Each of two arm joints is driven from one side. On the other side this part carries a ball bearing for the second arm member and lets the cable harness through the joint's axis. z = 0 is the casting's face, outward positive, in mm.
- Casting: 72 bore, three M3 threads on an 82 circle, first at 30°.
- Bearing 35 × 55 × 10, from z = 12 to 22. It slides on during assembly and is held by a 35 mm circlip.
- The moving member's inner face is at z = 9.5.
- Inside the casting a motor ends at z = -10, and the harness has to turn from beside it into the axis.
- The harness is a 16 mm bundle, threaded with its plugs on, each up to 15 wide.
- About 150 N on the bearing at rest.
- Visible from outside; 1,600 a year.

The harness sets the sizes here. At 150 N the stress in the journal stays under 1 MPa, so I make the bore as wide as the bearing allows: 27 mm inside a 34.98 mm journal. That leaves a 4 mm wall, and 3 mm under the circlip's groove. I choose C45 because the bearing slides on with play and would fret an aluminium seat.

Only 10 mm lies between the motor's end and the casting's face. The back is therefore hollowed to z = 2, and a 45° funnel leads from there into the bore, so the leads can turn without meeting a square edge.

The flange is 91 mm across and 7 mm thick, 2.5 mm clear of the moving member. Its screw heads are sunk 3.3 mm. Everything is round about one axis, so it is turned from bar, then drilled, and painted where it shows.

The part in build123d (millimetres):

```python
"""Support flange."""

import math
from collections import namedtuple
from build123d import *

X, Y, Z = Vector(1, 0, 0), Vector(0, 1, 0), Vector(0, 0, 1)
LEAD = 0.5  # lead-in chamfer on bores and spigots
PLAY = 0.04  # comes off a spigot's diameter
SLIDE = 0.02  # comes off a journal that a large bearing slides onto (g6)
PITCH = {3: 0.5, 4: 0.7, 5: 0.8, 6: 1, 8: 1.25, 10: 1.5, 20: 1.5}  # coarse threads, but for M20, which has the fine pitch of EN 60423
CLEARANCE = {3: 3.4, 4: 4.5, 5: 5.5, 6: 6.6, 8: 9}
COUNTERBORE = {3: 6.5, 4: 8, 5: 9.5, 6: 11, 8: 14}
B6907 = (35, 55, 10)
SUPPORT_D, SUPPORT_T, SUPPORT_CIRCLE, SUPPORT_SPIGOT, SUPPORT_BORE, JOURNAL_Z = 91, 7, 82, (72, 3), 27, 12
CLIP_35 = (33, 1.5, 1.6)
Holes = namedtuple("Holes", "kind points way size depth sink", defaults=(0, 0))  # sink: counterbore above the points


def facing(at, way):
    return Plane(at, x_dir=Y if abs(Vector(way).X) > 0.9 else X, z_dir=way)


def seat(at, way, turn=0):
    return Location(facing(at, way)) * Rot(0, 0, turn)


def polar(radius, degrees):
    return radius * math.cos(math.radians(degrees)), radius * math.sin(math.radians(degrees))


def ring(at, way, circle, count, start=0.0):
    """The points of a bolt circle."""
    return [facing(at, way).from_local_coords(polar(circle / 2, start + 360 * k / count)) for k in range(count)]


def chamfered(profile):
    """The corners (r, z) of a profile whose points may name a chamfer as a third number."""
    corners = []
    for before, point, after in zip(profile[-1:] + profile, profile, profile[1:] + profile[:1]):
        if len(point) == 2 or not point[2]:
            corners.append(tuple(point[:2]))
            continue
        for other in (before, after):
            share = point[2] / math.dist(point[:2], other[:2])
            corners.append(tuple(p + (o - p) * share for p, o in zip(point[:2], other[:2])))
    return corners


def spun(profile):
    """A profile (r, z) revolved about Z."""
    with BuildPart() as body:
        with BuildSketch(Plane.XZ):
            Polygon(*chamfered(profile), align=None)
        revolve(axis=Axis.Z)
    return body.part


def tube(inner, outer, z0, z1, edge=0.0):
    """The profile of a plain ring."""
    return [(inner / 2, z0, edge if inner else 0), (outer / 2, z0, edge), (outer / 2, z1, edge), (inner / 2, z1, edge if inner else 0)]


def pilot_depth(holes):
    return holes.depth + 3 * PITCH[holes.size]


def hole_profile(holes):
    r, depth = holes.size / 2, holes.depth
    if holes.kind == "tapped":
        core = (holes.size - PITCH[holes.size]) / 2
        return [(0, 1), (r, 1), (r, -depth), (core, -depth), (core, -pilot_depth(holes)), (0, -pilot_depth(holes) - 0.6 * core)]
    if holes.kind == "reamed blind":
        return [(0, 1), (r, 1), (r, -depth), (r - 0.1, -depth), (r - 0.1, -depth - 1), (0, -depth - 1 - 0.6 * r)]
    if holes.kind == "clearance":
        r = CLEARANCE[holes.size] / 2
    if holes.sink:
        sink_r = COUNTERBORE[holes.size] / 2
        return [(0, holes.sink), (sink_r, holes.sink), (sink_r, 0), (r, 0), (r, -depth), (0, -depth)]
    return tube(0, 2 * r, -depth, 1)


def drill(*patterns):
    """Cuts patterns of holes: tapped, tapped through, clearance, reamed, reamed blind, drilled or notch."""
    for holes in patterns:
        tool = spun(hole_profile(holes))
        add([seat(point, holes.way) * tool for point in holes.points], mode=Mode.SUBTRACT)


JOURNAL_CLIP = JOURNAL_Z + B6907[2]
SUPPORT_PROFILE = [((SUPPORT_SPIGOT[0] - PLAY) / 2, -SUPPORT_SPIGOT[1], LEAD), ((SUPPORT_SPIGOT[0] - PLAY) / 2, 0), (SUPPORT_D / 2, 0, 0.3), (SUPPORT_D / 2, SUPPORT_T, LEAD),
                   (20, SUPPORT_T), (20, JOURNAL_Z), ((B6907[0] - SLIDE) / 2, JOURNAL_Z), ((B6907[0] - SLIDE) / 2, JOURNAL_CLIP + 4, LEAD), (SUPPORT_BORE / 2, JOURNAL_CLIP + 4, 1),
                   (SUPPORT_BORE / 2, 9), (SUPPORT_BORE / 2 + 7, 2), (SUPPORT_SPIGOT[0] / 2 - 3, 2), (SUPPORT_SPIGOT[0] / 2 - 3, -SUPPORT_SPIGOT[1], LEAD)]
SUPPORT_HOLES = Holes("clearance", ring((0, 0, SUPPORT_T - 3.3), Z, SUPPORT_CIRCLE, 3, 30), Z, 3, SUPPORT_T - 3.3, 3.3)

with BuildPart() as flange:
    add(spun(SUPPORT_PROFILE))
    add(spun(tube(CLIP_35[0], 40, JOURNAL_CLIP, JOURNAL_CLIP + CLIP_35[2])), mode=Mode.SUBTRACT)
    drill(SUPPORT_HOLES)

result = flange.part
```
